A toy robot's head (about 50 g) tilts on this shaft, which also forms one side of a slip clutch. 50,000 a year.

Datum: the neck's centre plane, x along the shaft. The neck carries the shaft in 4.15 mm bores, narrowest at x = ±16, and has inner walls at x = ±9.4. The head holds both ends from x = ±16.8 to ±20 in upright slots 2.72 mm wide, without play.

A worm wheel turns freely on the shaft between x = −1.5 and 2.5. Its 9.6 mm hub faces +x and has three grooves across it, 60° apart and 0.7 mm deep with 45° flanks. A spring, 6.4 mm across, presses the wheel towards +x with 10 N, plus 3.3 N for each further millimetre of squeeze, and needs a seat at x = −8.5; a standard 3.2 mm E-clip, 0.6 mm thick, is available. The wheel must drive the head up to about 0.06 N·m and slip above that. Wheel and spring go on from the −x end, the clip from the side. It runs dry.

Bearing, clutch face and head mount fit on one moulded piece. Acetal slides dry in the neck and against the clutch, and it is strong enough: 60 mN·m gives at most about 10 MPa of shear, at the clip's groove and the flats.

The shaft is 4 mm across and 40.6 mm long. A 9.6 mm collar starts at x = 2.5 and carries one ridge across its face, 0.7 mm high with 45° flanks. Climbing it squeezes the spring to about 12 N. With friction of 0.2 the push is 12.3 × 1.5 = 18 N at a radius of 3.3 mm, or 0.06 N·m.

A 6 mm collar ends at x = 9.2, 0.2 mm from the neck's wall, and limits movement towards +x; the clip, 0.3 mm from the opposite wall, limits it towards −x. A 3.2 mm groove takes the clip. The ends are flattened to 2.8 mm, so the head's slots pinch them by 0.08 mm.

The mould parts along the shaft. Ridge, groove and flats all draw from it without slides.

CAD program (CadQuery, mm):

```python
"""Tilt shaft. Along x, with a flatted end for each saddle of the head."""

import cadquery as cq

THIN = 1.6
PLAY = 0.2
LEAD_IN = 0.3
KNUCKLE_X = 11.0
THROAT_X = 16.3
TILT_WHEEL_W = 3.0
TILT_SHAFT_D = 4.0
TILT_SHAFT_X = 20.3
TILT_SHAFT_FLATS = 2.8
CLUTCH_X = 2.5
CLUTCH_D = 9.6
CLUTCH_T = 2.0
DETENT = 0.7
SPRING_L = 7.0
RETAINER_T = 0.6
RETAINER_GROOVE_D = 3.2
RETAINER_X = -TILT_WHEEL_W / 2 - SPRING_L


def detent(face):
    """The section of the clutch's ridge, (along the shaft, across it)."""
    return [(face + 0.2, -DETENT - 0.5), (face + 0.2, DETENT + 0.5), (face - DETENT, 0.3), (face - DETENT, -0.3)]


r, collar, back = TILT_SHAFT_D / 2, CLUTCH_D / 2, KNUCKLE_X - THIN - PLAY

shaft = (
    cq.Workplane("XY")
    .polyline([
        (-TILT_SHAFT_X, 0),
        (-TILT_SHAFT_X, r - LEAD_IN),
        (LEAD_IN - TILT_SHAFT_X, r),
        (CLUTCH_X, r),
        (CLUTCH_X + 0.06, collar),
        (CLUTCH_X + CLUTCH_T - 0.06, collar),
        (CLUTCH_X + CLUTCH_T, r),
        (back - 1.2, r),
        (back - 1.2, 3),
        (back, 3),
        (back, r),
        (TILT_SHAFT_X - LEAD_IN, r),
        (TILT_SHAFT_X, r - LEAD_IN),
        (TILT_SHAFT_X, 0),
    ])
    .close()
    .revolve(360, (0, 0, 0), (1, 0, 0))
)

ridge = cq.Workplane("XY").polyline(detent(CLUTCH_X)).close().extrude(collar - 0.4, both=True)

groove = (
    cq.Workplane("YZ", origin=(RETAINER_X - RETAINER_T, 0, 0))
    .circle(CLUTCH_D / 2)
    .circle(RETAINER_GROOVE_D / 2)
    .extrude(RETAINER_T + 0.05)
)

flats = (
    cq.Workplane("XY")
    .rarray(2 * TILT_SHAFT_X, TILT_SHAFT_FLATS + 2, 2, 2)
    .rect(2 * (TILT_SHAFT_X - THROAT_X - 0.2), 2)
    .extrude(3, both=True)
)

result = shaft.union(ridge).cut(groove).cut(flats)
```
